This part guides the pulley end of a pool robot's drive shaft.
- Shaft: stainless, 7.96 mm, polished, turning at 49 rpm both ways.
- Seat: brass hub, bore 14.5 H7 and 6 mm deep, opening into a 16.7 mm recess 2.3 mm deep at the hub's outer end. The hub's wall is only 2 mm at its thinnest round the bore.
- A shaft seal lies 0.3 mm behind the seat's inner end and must not be touched.
- Radial load: 90 N running, 160 N at a jam.
- Pool water reaches it from the outer end.
- It is fitted over the finished shaft, after the seal, and renewed with it.
- 50,000 a year.

The speed is low: 8 mm at 49 rpm is 0.02 m/s. With 6.9 mm of full bore, 90 N gives 1.6 MPa, and pressure times speed is only 0.03 MPa m/s. Sintered bronze carries that easily and comes off the press almost finished. Water will wash at its pores, so wear has to be tested.

A plain sleeve could be pushed too far and hit the seal. A flange 16.5 mm across and 1.7 mm thick stops it on the recess floor. A raised face 15 mm across brings it to 2 mm, and then lies 0.3 mm inside the hub's end.

The body is up to 14.535 mm, a 0.035 mm press at most, because the thin brass round it takes the hoop stress. The bore is sized to 8.00 mm, 0.04 mm over the shaft. Pressing in closes it a little, so the running play has to be tested. Its outer mouth has a 0.7 mm lead-in and its inner end 0.4 mm, so it starts easily over the shaft.

The part in build123d (millimetres):

```python
"""Front bush."""

import math
from build123d import *

LEAD_IN = 0.4
BUSH_L = 8
BUSH_FLANGE_D = 16.5
FRONT_BUSH_FACE_D = 15
FRONT_BUSH_MOUTH = 0.7
FRONT_BUSH_D, BUSH_FLANGE_T = 14.5, 2  # this leaves the hub a wall of 2 at the thread's relief
FRONT_BUSH_PRESS = 0.035  # 0.001 over the upper size of r6, in the hub's H7 seat
SHAFT_D = 8


def half_section(*points):
    """A closed outline of (radius, z) points, to revolve about z."""
    with BuildSketch(Plane.XZ) as section:
        with BuildLine():
            Polyline(*points, close=True)
        make_face()
    return section.sketch


def bore(d, mouth, end, lead=LEAD_IN, far_lead=0):
    """The room of a machined hole, with a lead-in at its mouth and, if it goes through, at its far end."""
    way = math.copysign(1, end - mouth)
    far = [(d / 2, end - way * far_lead), (d / 2 + far_lead, end)] if far_lead else [(d / 2, end)]
    with BuildPart() as room:
        revolve(half_section((0, mouth), (d / 2 + lead, mouth), (d / 2, mouth + way * lead), *far, (0, end)), axis=Axis.Z)
    return room.part


r, flange, face, under = (FRONT_BUSH_D + FRONT_BUSH_PRESS) / 2, BUSH_FLANGE_D / 2, FRONT_BUSH_FACE_D / 2, BUSH_L - BUSH_FLANGE_T
with BuildPart() as bush:
    revolve(half_section((0, 0), (r - 0.3, 0), (r, 0.3), (r, under), (flange, under), (flange, BUSH_L - 0.3), (face + 0.05, BUSH_L - 0.3), (face, BUSH_L), (0, BUSH_L)), axis=Axis.Z)
    add(bore(SHAFT_D, BUSH_L, 0, lead=FRONT_BUSH_MOUTH, far_lead=LEAD_IN), mode=Mode.SUBTRACT)

result = bush.part
```
